A toothed belt 50 mm wide must not wander off its small pulley, which turns at 6,500 rpm in a helicopter's engine bay, among heat, oil mist and rubber dust. The pulley is 85.2 mm across its teeth and 54 mm wide, and the belt's back stands 2.6 mm above the teeth. One guide is wanted at each end face, so 60 a year. Four M6 screws on a 60 mm circle run through guides and pulley into the drive coupling, whose 46.9 mm spigot enters the pulley through the front guide; a 47 mm bearing sits flush in the pulley's rear face, and the rear guide must not touch it.

The guide only has to turn back the edge of a belt that runs nearly true, so a flat disc will do. I laser-cut it from 1.5 mm stainless 304, which needs no coating that the belt could rub off, and tumble it so that no burr cuts the belt's edge.

At 98 mm across, it stands 6.4 mm above the pulley's teeth and 3.8 mm above the belt's back, so the belt cannot climb over. The pulley is 4 mm wider than the belt, which therefore touches one guide at a time.

The 47.3 mm bore clears both the spigot and the bearing, and four 6.6 mm holes let the screws through. One disc thus fits either end. The screws clamp it flat against the pulley's face, so it needs no hub or rim of its own.

The part in OpenSCAD (millimetres):

```openscad
// Belt flange.

$fn = 96;

eps = 0.01;
clearance_m6 = 6.6;
pulley_bolt_r = 30;
flange_t = 1.5;
flange_d = 98;
bore_d = 47.3;

// Hole through the flange, along z.
module drill(d) {
    translate([0, 0, -eps])
        cylinder(d = d, h = flange_t + 2 * eps);
}

difference() {
    cylinder(d = flange_d, h = flange_t, $fn = 192);
    drill(bore_d, $fn = 192);
    for (a = [45 : 90 : 315])
        rotate([0, 0, a])
            translate([pulley_bolt_r, 0, 0])
                drill(clearance_m6);
}
```
